Each time a drone's arm folds, its cables slide about 50 mm through the end of an aluminium tube. Design the lining that keeps them from chafing.

It is bonded into a metal insert 15 mm long, whose opening is 16 × 32 mm with 5 mm corner radii. Take the insert's middle as datum. Four M3 screws come through the insert's two long sides there, 8 mm above and below the centre, and their tips end level with the opening's wall.

Six leads run through, four of 3.6 mm and two of 1.8 mm, within 12.2 × 15.6 mm. During fitting, plugs of 15.5 × 8 mm are drawn through one at a time. Expect damp and -20 to 60 °C. We build 240 a year.

Sliding silicone leads need a smooth, soft-edged passage that leaves room for the plugs. PA12 slides well and doesn't corrode. Printing from nylon powder needs no mould for 240 small pieces a year. Straight from the printer the surface is grainy, about 10 µm Ra, and would rub the silicone. Have the liners vapour-smoothed, then sand the outside for the adhesive.

The outside is 15.6 × 31.6 mm, which leaves 0.2 mm a side for adhesive. With a 1 mm wall the opening is 13.6 × 29.6 mm, so a plug passes upright. The liner is 17 mm long and stands 1 mm out of the insert at each end, so a lead that leaves at an angle bends over nylon and not over the metal edge. Both mouths are rounded by 0.6 mm.

Four 3.4 mm holes match the screws. A tip that stands slightly proud then enters a hole, and doesn't push the liner off its bond. The leads slide across the holes' inner rims, and plain holes would leave these sharp: all four are rounded by 0.5 mm, half the wall's thickness.

The model, in FreeCAD:

```python
"""Stub liner."""

import FreeCAD as App
import Part
from FreeCAD import Vector

CROSS_Z = 8  # cross screws, above and below the centre line
INSERT_L, INSERT_BORE = 15, (16, 32, 5)
LINER_WALL = 1
LINER_GLUE = 0.2
Y = Vector(0, 1, 0)
SIDES = (1, -1)
CLEAR = {2.2: 2.4, 2.5: 2.8, 3: 3.4, 4: 4.5, 5: 5.5}


def prism(width, height, radius, start, end):
    """A bar along X with rounded long edges, centred in y and z."""
    box = Part.makeBox(end - start, width, height, Vector(start, -width / 2, -height / 2))
    return box.makeFillet(radius, [e for e in box.Edges if e.BoundBox.XLength > (end - start) / 2])


def cross_holes(x, width, depth, d=CLEAR[3]):
    """The four holes of the screws that pass from a sleeve through the tube into its insert."""
    return [Part.makeCylinder(d / 2, depth, Vector(x, s * width / 2, z * CROSS_Z), Y * -s) for s in SIDES for z in SIDES]


def liner(width, height, radius, start, end):
    inset = LINER_GLUE + LINER_WALL
    bush = prism(width - 2 * LINER_GLUE, height - 2 * LINER_GLUE, radius - LINER_GLUE, start, end)
    bush = bush.cut(prism(width - 2 * inset, height - 2 * inset, radius - inset, start, end))
    ends = [f for f in bush.Faces if f.BoundBox.XLength < 0.01]
    return bush.makeFillet(0.6, [e for f in ends for w in f.Wires if not w.isSame(f.OuterWire) for e in w.Edges])


def make_stub_liner():
    """Bonded in the insert at a stub's inner end, where the leads slide in"""
    bush = liner(*INSERT_BORE, -INSERT_L / 2 - 1, INSERT_L / 2 + 1)
    bush = bush.cut(Part.makeCompound(cross_holes(0, INSERT_BORE[0], 2 * LINER_WALL)))  # for the tips of the cross screws
    inner_y = INSERT_BORE[0] / 2 - LINER_GLUE - LINER_WALL
    rims = [
        e for e in bush.Edges
        if isinstance(e.Curve, Part.Circle)
        and abs(e.Curve.Radius - CLEAR[3] / 2) < 0.001
        and abs(abs(e.Curve.Center.y) - inner_y) < 0.001
    ]
    return bush.makeFillet(0.5, rims)  # the holes' inner rims, which the leads slide across


result = make_stub_liner()
Part.show(result)
```
